At the front of a cutting machine's bed, a cover closes the corner between the electrical cabinet and the bed's right side. This part is its front, top and underside in one. Lengths are ahead of the seam where the bed's covers begin, heights from the floor, widths from the centre line.

1. At the seam it meets the bed's covers, at 700 high above and 105 below.
2. The cabinet's side is at 785 out, and its front 140 ahead. The part stays behind that front.
3. The outer side is a 2 mm sheet, cut to this part's outline. Its inner face is 998 out up to a height of 337, slopes to 1093 at 393, and goes straight up from there.
4. A frame plate reaches 20 ahead, from 120 to 697 high.
5. Cables cross behind the part through a port that reaches 108 ahead with its rubber edge.
6. People brush past, so no sharp corners.
7. 150 a year.

One strip of sheet can make top, front and underside, so there is no seam across the front. It is 2 mm DC01, laser-cut flat, then rolled to an outer radius of 80 at the top and 60 at the bottom, and powder-coated after it is welded to the side sheet. At 150 a year a pressing tool would not pay.

The front face stands 123 ahead of the seam. That leaves 13 mm between its inner face and the cable port's rubber, and keeps it 17 behind the cabinet's front. Top and underside run back to the seam at 700 and 105; the top passes 1 mm over the frame plate.

The inner edge is straight at 786, 1 mm from the cabinet. The outer edge is cut in the flat so that it follows the step in the side sheet, from 998 out at the bottom to 1093 above, and butts against its inner face.

The side sheet's cut edge lies flush with the front, and left as cut it would be a square corner where people brush past. So after welding, that edge is ground to a radius of 1 mm all along, before the powder coat. The radius takes the outer 1 mm of the side sheet's 2, which leaves 1 mm to the joint, and this part keeps its shape.

CAD program (build123d, mm):

```python
"""Right cap band."""

import math
from build123d import *

TOP = 700
SHEET = 2
UPPER_Y = (843, 1093)
LOWER_Y = (848, 998)
SKIN_Y = UPPER_Y[1] + SHEET
SKIRT_Y = LOWER_Y[1] + SHEET
KNEE_Z = 392
WAIST_Z = 336
SKIRT_Z = (105, 333)
CAP_X, CAP_Y, CAP_R = -123, 786, (80, 60)
TAIL_X = 4220


def span(pair):
    return abs(pair[1] - pair[0])


def prism(face, axis, ends, mode=Mode.ADD):
    """Extrudes a face drawn in (y, z), (x, z) or (x, y) along the third axis."""
    plane = {"x": Plane.YZ.offset(min(ends)), "y": Plane.XZ.offset(-max(ends)), "z": Plane.XY.offset(min(ends))}[axis]
    extrude(plane * face, amount=span(ends), dir=plane.z_dir, mode=mode)


def outline(corners):
    """A face through corners (u, v) or (u, v, radius)."""
    with BuildSketch() as sketch:
        Polygon(*[corner[:2] for corner in corners], align=None)
        for u, v, *radius in corners:
            if radius and radius[0]:
                fillet(sketch.vertices().sort_by_distance((u, v, 0))[0], radius[0])
    return sketch.sketch


def bent(path, t=SHEET, r=None):
    """The right-hand face of a sheet along a path, with the radius of each bend."""
    r, corners = r or t, [path[0]]
    for a, b, c in zip(path, path[1:], path[2:]):
        to_left = (b[0] - a[0]) * (c[1] - b[1]) > (b[1] - a[1]) * (c[0] - b[0])
        corners.append(b if len(b) == 3 else (*b, r + t if to_left else r))
    return corners + [path[-1]]


def beside(path, distance):
    """The parallel path to the left."""
    ways = [Vector(b[0] - a[0], b[1] - a[1]).normalized() for a, b in zip(path, path[1:])]
    corners = []
    for (u, v, *radius), before, after in zip(path, ways[:1] + ways, ways + ways[-1:]):
        step = (before + after) * (distance / (1 + before.dot(after)))
        radius = [r - math.copysign(distance, before.cross(after).Z) for r in radius]
        corners.append((u - step.Y, v + step.X, *radius))
    return corners


def folded(path, t=SHEET, r=None):
    """The section of a bent sheet that lies to the left of a path."""
    face = bent(path, t, r)
    return outline(face + beside(face, t)[::-1])


CAP_SECTION = [(SKIRT_Y, SKIRT_Z[0]), (SKIRT_Y, WAIST_Z), (SKIN_Y, KNEE_Z), (SKIN_Y, TOP)]
CAP_PROFILE = [(0, TOP), (CAP_X, TOP, CAP_R[0]), (CAP_X, SKIRT_Z[0], CAP_R[1]), (0, SKIRT_Z[0])]


def end_band(profile, inner_y):
    """The rolled face of an end cover; its outer edge follows the step of the side."""
    edge = beside(bent(CAP_SECTION), SHEET)  # the side sheet's inner face; that sheet's cut edge is ground to a radius of 1 after welding
    with BuildPart() as band:
        prism(folded(profile), "y", (inner_y, SKIN_Y))
        prism(outline([(inner_y, SKIRT_Z[0]), *edge, (inner_y, TOP)]), "x", (CAP_X, TAIL_X), Mode.INTERSECT)
    return band.part


def make_left_cap_band():
    return end_band(CAP_PROFILE, CAP_Y)


left = make_left_cap_band()

with BuildPart() as right:
    add(mirror(left, Plane.XZ, mode=Mode.PRIVATE))

result = right.part
```
